- Connects a lead screw's nut to the slider of a small lift, and ends the lift's travel.
- Datum: the slider's underside on its centreline; y to the side, z up, in mm.
- Slider: end face 30 wide, 22 high, M4 threads at y ±7, z 6.
- Nut: axis at y 35, z 38.5, body 10.2 across. Its 22 mm flange pushes this part away from the slider with up to 90 N; flange holes for M3 lie 8 above and below the axis.
- Carriage below: top at z −13, 8 thick, with a slot 12 wide and 62.5 long at y 35. Travel between solid stops: 56.5.
- Guide rail: 12 wide, top at z −5.
- Carriage screws: heads up to z −10.9 at y 12.5, on washers 7 across; this part passes over them.
- An inductive sensor on the carriage, z −13 to −8, faces the arm at y 35, 1 mm away at home.
- Links pass above z 16, out to y 20.9.
- 200 a year.

One flat plate can be arm, stop and sensor target. I take 6 mm steel, because an inductive sensor sees steel from further off than aluminium. It is laser-cut, drilled, tapped and blackened.

From the slider's end a strip 12 mm high, deeper beyond the rail, runs sideways under the links. A column 22 mm wide, as wide as the nut's flange, then rises beside them; it starts at y 24, 3.1 mm clear of them. The plate's lower part begins 2 mm beside the rail. From there to the column its edge lies at z −9, 1.9 mm above the carriage's screw heads.

A tongue 8 mm wide reaches 7 mm down into the carriage's slot. With 6 mm of plate in 62.5 mm of slot, it stops after 56.5 mm. Above the slot the same tongue faces the sensor; next to it the plate ends 1 mm above the carriage.

The nut sits in a 10.5 mm hole. Its pull bends the strip at the nearer screw hole, where 7.5 × 6 mm remain: 90 × 28 / 45 mm³ = 56 MPa. Steel that yields at 235 leaves room for the twist on top.

The part in build123d (millimetres):

```python
"""Nut arm, drawn flat: x here is the brief's y, y is its z, and z points away from the slider. Its origin is at the slider's lower edge; the tongue runs in the carriage's slot, and the home sensor feels its steel."""

from build123d import *

T = 1.5
FOOT_H = 8
FLOOR_Z = FOOT_H + T
PLATE_T = 8
BED_Z = FLOOR_Z + PLATE_T
X_RAIL = dict(w=15, h=10, length=230, pitch=40, count=6, sink=4.5, top=16, block=(58.8, 32), holes=25, thread=4)
Z_RAIL = dict(w=12, h=8, length=120, pitch=25, count=5, sink=4.5, top=13, block=(45.4, 27), holes=20, thread=3.5)
CARRIAGE_Z = BED_Z + X_RAIL["top"]
STAGE_Z = CARRIAGE_Z + PLATE_T
BAR_W = 30
SLIDER_Z = STAGE_Z + Z_RAIL["top"]
SCREW_Y = 35
SCREW_Z = 93
ARM_T = 6
ARM_SCREWS = [(-7, 6), (7, 6)]
NUT_SCREWS = [(0, -8), (0, 8)]
FACING = {"+z": Rot(0, 0, 0), "-z": Rot(180, 0, 0), "-y": Rot(90, 0, 0), "+y": Rot(-90, 0, 0), "+x": Rot(0, 90, 0), "-x": Rot(0, -90, 0)}
CUT = Mode.SUBTRACT


def spots(points, level=0, out="+z"):
    """Places on the face that looks toward `out` at that level; the points give the other two axes."""
    k = "xyz".index(out[1])
    return [Pos(*p[:k], level, *p[k:]) * FACING[out] for p in points]


def moved(points, x=0, y=0):
    return [(u + x, v + y) for u, v in points]


def drill(places, d, depth):
    with Locations(*places):
        Cylinder(d / 2, depth, align=(Align.CENTER, Align.CENTER, Align.MAX), mode=CUT)


high, low, rail = SCREW_Z - SLIDER_Z, STAGE_Z + 1 - SLIDER_Z, Z_RAIL["w"] / 2 + 2
with BuildPart() as arm:
    with BuildSketch() as outline:
        Polygon((-BAR_W / 2, 0), (rail, 0), (rail, low + 3), (SCREW_Y - 11, low + 3), (SCREW_Y - 11, low), (SCREW_Y - 4, low),
                (SCREW_Y - 4, low - 8), (SCREW_Y + 4, low - 8), (SCREW_Y + 4, low), (SCREW_Y + 11, low), (SCREW_Y + 11, high + 13),
                (SCREW_Y - 11, high + 13), (SCREW_Y - 11, 12), (-BAR_W / 2, 12), align=None)
        fillet(outline.vertices(), 1)
        with Locations((SCREW_Y, high)):
            Circle(5.25, mode=CUT)
    extrude(amount=ARM_T)
    drill(spots(ARM_SCREWS, ARM_T), 4.5, ARM_T)
    drill(spots(moved(NUT_SCREWS, SCREW_Y, high), ARM_T), 3, ARM_T)

result = arm.part
```
